A robot's face is a formed visor, 1.8 mm thick, and this piece borders it, forms the chin and throat, and carries it on the head's mounting plate. With x forward from the neck's axis and z from the two mounting screws, the visor's rim lies in a plane through x −21, z 77 and x 111, z −116; the rear shell's edge curves from x −62, z 82 to x 92, z −133, and the neck passes through an 80 mm opening centred at x 2. The plate's front face is at x 21.4 and 2.9 mm tapping screws, reaching 9.6 mm beyond it, come through 52 mm to each side; the outer surface continues the head's, 144 mm wide, and 100 faces are built a year.

The visor is bonded, so its rim needs a seat that follows a curve in a sloping plane. A ledge 3 mm thick runs round inside the skin and reaches 8 mm under the visor. It lies 1.95 mm below the outer surface. That takes the 1.8 mm sheet and 0.15 mm of adhesive, and the visor ends flush with the frame.

The skin itself is 2.4 mm thick and stays 0.2 mm back from the visor's rim and 0.28 mm from the curve of the rear shell's edge. At each mounting screw a bar 9 mm high and 13 mm deep grows from the ledge, inside the side wall, to the plate. It has a 2.3 mm hole in which the tapping screw cuts its own thread.

The ledge undercuts the skin all round, and the border is narrow and curved. Powder printing in PA12 makes that in one piece, without a tool. It is then smoothed and painted black, so frame and visor read as one face.

CAD program (CadQuery, mm):

```python
"""Visor frame. Border, chin and throat, with the ledge that the visor is bonded to.

The mounting screws, from which the brief counts z, are at z = 618 here. The finished piece is then turned 35 degrees about the y axis, top forward, as it is sintered.
"""

import math
import cadquery as cq

HEAD = [(492, 68, 96, -14, 14, 2), (500, 44, 108, -30, 30, 2.1), (520, 12, 114, -47, 47, 2.2), (545, -32, 116, -60, 60, 2.3), (568, -62, 116, -67, 67, 2.3),
        (600, -72, 114, -72, 72, 2.3), (632, -72, 106, -72, 72, 2.3), (662, -63, 90, -63, 63, 2.2), (686, -44, 66, -46, 46, 2.1), (700, -20, 38, -25, 25, 2), (705, 2, 16, -6, 6, 2)]
VISOR_EDGE = [(-62, 700), (-36, 680), (1, 640), (35, 590), (57, 551), (74, 519), (92, 485)]
VISOR_RIM = ((-21, 695), (111, 502))  # the plane in which the formed visor is trimmed; its frame shows between this and the edge


def section(z, x0, x1, y0, y1, n):
    """A closed superellipse at height z."""
    power = lambda v: math.copysign(abs(v) ** (2 / n), v)
    turns = [math.pi + 0.1 + k * math.pi / 360 for k in range(721)]
    fine = [((x0 + x1 + (x1 - x0) * power(math.cos(t))) / 2, (y0 + y1 + (y1 - y0) * power(math.sin(t))) / 2, z) for t in turns]
    run = [0]
    for a, b in zip(fine, fine[1:]):
        run.append(run[-1] + math.dist(a, b))
    points, i = [], 0
    for k in range(28):
        s = run[-1] * k / 28
        while run[i + 1] <= s:
            i += 1
        a, b = cq.Vector(*fine[i]), cq.Vector(*fine[i + 1])
        points.append(a + (b - a) * ((s - run[i]) / (run[i + 1] - run[i])))
    return cq.Wire.assembleEdges([cq.Edge.makeSpline(points, periodic=True, parameters=list(range(29)))])


def even(rows, count):
    """Rows at even steps, on curves that pass through the given ones and never overshoot them."""
    steps = [math.hypot(b[0] - a[0], max(abs(v - u) for u, v in zip(a[1:5], b[1:5]))) for a, b in zip(rows, rows[1:])]
    rates = [[(v - u) / h for u, v in zip(a, b)] for a, b, h in zip(rows, rows[1:], steps)]
    slopes = [rates[0], *([2 * p * q / (p + q) if p * q > 0 else 0 for p, q in zip(a, b)] for a, b in zip(rates, rates[1:])), rates[-1]]
    out = []
    for i in range(count):
        s, k = i * sum(steps) / (count - 1), 0
        while k < len(steps) - 1 and s > steps[k]:
            s, k = s - steps[k], k + 1
        t, h = s / steps[k], steps[k]
        out.append([(1 + 2 * t) * (1 - t) ** 2 * a + t * (1 - t) ** 2 * h * p + t * t * (3 - 2 * t) * b + t * t * (t - 1) * h * q
                    for a, b, p, q in zip(rows[k], rows[k + 1], slopes[k], slopes[k + 1])])
    return out


def inset(rows, wall):
    """The rows of the room behind a wall. It stops short of both ends."""
    fine, out = even(rows, 400), []
    low, high = rows[0][0] + 1.3 * wall, rows[-1][0] - 1.3 * wall
    for r in fine:
        if low - 1e-6 <= r[0] <= high + 1e-6:
            near = [(q, math.sqrt(wall ** 2 - (q[0] - r[0]) ** 2)) for q in fine if abs(q[0] - r[0]) < wall]
            out.append([r[0], *(max(q[i] + w for q, w in near) if i % 2 else min(q[i] - w for q, w in near) for i in range(1, 5)), r[5]])
    return out


def body(rows, wall=0):
    """A smooth solid through the rows; with a wall, the room inside it."""
    sections = [section(*r) for r in even(inset(rows, wall) if wall else rows, 2 * len(rows) + 6)]
    return cq.Workplane(obj=cq.Solid.makeLoft(sections))


BIG_WALL = 2.4
GAP = 0.2
PLATE = 6.35
HEAD_PLATE_X = 15
VISOR_LEAN = 35
VISOR_T, VISOR_LEDGE = 1.8, (-6, 8)
VISOR_PLANE = cq.Plane(
    origin=(VISOR_RIM[0][0], 0, VISOR_RIM[0][1]),
    xDir=(0, 1, 0),
    normal=(VISOR_RIM[0][1] - VISOR_RIM[1][1], 0, VISOR_RIM[1][0] - VISOR_RIM[0][0]),
)


def visor_region():
    """All that lies before the visor's edge, with the throat."""
    region = (
        cq.Workplane("XZ")
        .spline([(x + GAP, z + GAP) for x, z in VISOR_EDGE])
        .lineTo(140, 480)
        .lineTo(140, 720)
        .lineTo(-62, 720)
        .close()
        .extrude(90, both=True)
    )
    throat = cq.Workplane(origin=(72, 0, 525)).box(96, 2 * (39 - GAP), 90)
    return region.union(throat)


def before_rim(start, end):
    return (
        cq.Workplane(VISOR_PLANE)
        .workplane(offset=start)
        .box(600, 600, end - start, centered=(True, True, False))
    )


ledge = (
    body(HEAD, VISOR_T + 0.15)
    .intersect(before_rim(*VISOR_LEDGE))
    .cut(body(HEAD, 5))
)

# lugs with pilot holes for the mounting screws
lugs = (
    cq.Workplane("YZ", origin=(HEAD_PLATE_X + PLATE, 0, 0))
    .pushPoints([(-58.25, 618), (58.25, 618)])
    .slot2D(21.5, 9)
    .pushPoints([(-52, 618), (52, 618)])
    .circle(2.3 / 2)
    .extrude(13)
)

frame = (
    body(HEAD)
    .cut(body(HEAD, BIG_WALL))
    .cut(cq.Workplane(origin=(2, 0, 500)).circle(80 / 2).extrude(75))
    .cut(before_rim(-GAP, 200))
    .union(ledge)
    .intersect(visor_region())
    .union(lugs)
)

result = frame.rotate((0, 0, 0), (0, 1, 0), VISOR_LEAN)
```
